This part hinges a folding landing leg under a drone's hub. Datum: the hinge axis, which is horizontal; "out" is away from the hub.

- Hub: flat underside 10.9 mm above the axis. Four M3 screws come down through it, 12 mm to each side, at 21.6 mm inboard and 4.4 mm outboard.
- Two 5.7 mm screw heads stand 1.65 mm below the hub, 18.7 mm to each side and 9.7 mm inboard.
- Leg: 16 mm round, its head 13 mm across flats, on an M3 screw. It stands 15 degrees outward and folds up to level; both ends need a stop.
- A spring plunger with a 6 mm body and 4 mm pin locks it 22 mm down the leg.
- Two rubber washers, 9 x 2 mm, must be squeezed 0.45 mm against the flats.
- A tank lid lies 23 mm below the axis, from 4.4 mm inboard.
- Landing: 63 N up and 32 N outward at the foot, 179 mm down the leg.
- 80 a year.

The landing spreads the leg with (63 x 46 + 32 x 173) N mm. Over the plunger's 22 mm that is about 380 N, and it shapes this part.

I print it in PA12, because a fork with a built-in 15 degree slope, pockets and stops is costly to mill at 80 a year.

The fork is 34 mm wide with a 13.4 mm gap, which leaves cheeks 10.3 mm thick. The plunger's body bears on that whole thickness at 6 MPa on average. The cheeks run 29 mm down the leg, so about 4 mm of nylon remains beyond the plunger's hole. A 6 mm web joins them and stops the lowered leg; its corners have 4 mm radii, since bending peaks there. A 2.9 mm web on top stops the folded leg.

Pockets 1.35 mm deep hold the washers. Holes for threaded inserts take the hub's screws, and shallow recesses clear the two heads.

The model, in CadQuery:

```python
"""Leg bracket. A fork about the hinge, on the four screws that come down through the hub.
The leg stops on the cross web when down and on the top web when folded; the plunger, low in one cheek, holds it against the landing's spread."""

from math import cos, radians, sin, tan
import cadquery as cq

ARM_Z = 203
SIDES = (0, 180)
TUBE_D = 16
M3_CLEAR = 3.3
M3_INSERT = (4, 5)
LEAD_IN = 0.4
HUB_GAP = 21
BOARD_T = 1.6
HUB_FLOOR = ARM_Z - HUB_GAP / 2
HUB_UNDER = HUB_FLOOR - BOARD_T
CLAMP_R = (44, 70)
CLAMP_SCREW = 12
PIVOT_R, FOLD = 32, 55
CLIP_R = 71
PARK_SCREW = 12.5
LOCK_BODY = 6
SKID_Y, SKID_Z, SPLAY, HINGE_Z = 112, 7, 15, 180
HINGE_Y = SKID_Y - (HINGE_Z - SKID_Z) * tan(radians(SPLAY))
FLATS = 13
FLATS_L = 30.5
BRACKET_W, BRACKET_WEB, BRACKET_EDGE, WEB_L, CHEEK_L, CHEEK_BACK = 34, 6, 4.5, 19, 29, 5
LOCK_DROP, FORK_PLAY, FORK_FILLET, HEAD_SEAT = 22, 0.2, 4, (6.2, 3.5)
CHEEK_T = (BRACKET_W - FLATS) / 2 - FORK_PLAY
FRICTION_D, FRICTION_T, FRICTION_SQUEEZE = 9, 2, 0.45  # rubber washers that keep a folded leg up
FRICTION_SEAT = FLATS / 2 - FRICTION_SQUEEZE + FRICTION_T


def on_arm(angle, along, across=0):
    """The x and y of a point given along and across a line at that angle."""
    a = radians(angle)
    return along * cos(a) - across * sin(a), along * sin(a) + across * cos(a)


def rounded(points, radius):
    return cq.Sketch().polygon([*points, points[0]]).vertices().fillet(radius).reset()


PARK_HOLE = tuple(p + q for p, q in zip(on_arm(30, PIVOT_R), on_arm(30 + FOLD, CLIP_R - PIVOT_R, PARK_SCREW)))
CLAMP_HOLES = [on_arm(s, x * CLAMP_SCREW, r) for s in SIDES for r in CLAMP_R for x in (-1, 1)]


def down_leg(drop, out=0):
    """A point of the deployed leg in YZ, from its hinge."""
    return on_arm(SPLAY, out, -drop)


top, r, back = HUB_UNDER - HINGE_Z, TUBE_D / 2, TUBE_D / 2 + BRACKET_WEB
inner, outer = CLAMP_R[0] - BRACKET_EDGE - HINGE_Y, CLAMP_R[1] + BRACKET_EDGE - HINGE_Y
web_top = -r * (1 + sin(radians(SPLAY))) / cos(radians(SPLAY))

profile = rounded([(inner, top), (inner, top - 9), down_leg(6, -back - 2), down_leg(WEB_L, -back), down_leg(WEB_L, -r - 1),
                   down_leg(CHEEK_L, -CHEEK_BACK), down_leg(CHEEK_L, r), (outer, -4), (outer, top)], 2)
slot = (
    cq.Workplane("YZ")
    .polyline([down_leg(WEB_L, -r), down_leg(WEB_L, -back), down_leg(FLATS_L, -back), (20, -30), (20, r),
               down_leg(web_top, -r)])
    .close()
    .extrude(FLATS / 2 + FORK_PLAY, both=True)
)
bracket = cq.Workplane("YZ").placeSketch(profile).extrude(BRACKET_W / 2, both=True).cut(slot)

web_middle = down_leg((web_top + WEB_L) / 2, -r)
fork_corners = [
    bracket.edges(cq.selectors.NearestToPointSelector((s * (FLATS / 2 + FORK_PLAY), *web_middle))).val()
    for s in (1, -1)
]
bracket = bracket.newObject(fork_corners).fillet(FORK_FILLET)
bracket = bracket.cut(cq.Workplane("YZ").circle(FRICTION_D / 2 + 0.4).extrude(FRICTION_SEAT, both=True))

bracket = (
    bracket.copyWorkplane(cq.Workplane("YZ", origin=(BRACKET_W / 2, 0, 0)))
    .pushPoints([(0, 0)])
    .cboreHole(M3_CLEAR, HEAD_SEAT[0], HEAD_SEAT[1])
    .pushPoints([down_leg(LOCK_DROP)])
    .cskHole(LOCK_BODY + 0.2, LOCK_BODY + 0.2 + 2 * LEAD_IN, 90, CHEEK_T)
)
bracket = (
    bracket.copyWorkplane(cq.Workplane("XY", origin=(0, 0, top)))
    .pushPoints([(x, y - HINGE_Y) for x, y in CLAMP_HOLES[:4]])
    .hole(M3_INSERT[0], M3_INSERT[1] + 1.5)
    .pushPoints([(s * PARK_HOLE[0], PARK_HOLE[1] - HINGE_Y) for s in (1, -1)])
    .hole(HEAD_SEAT[0] + 0.4, 2)
)

result = bracket
```
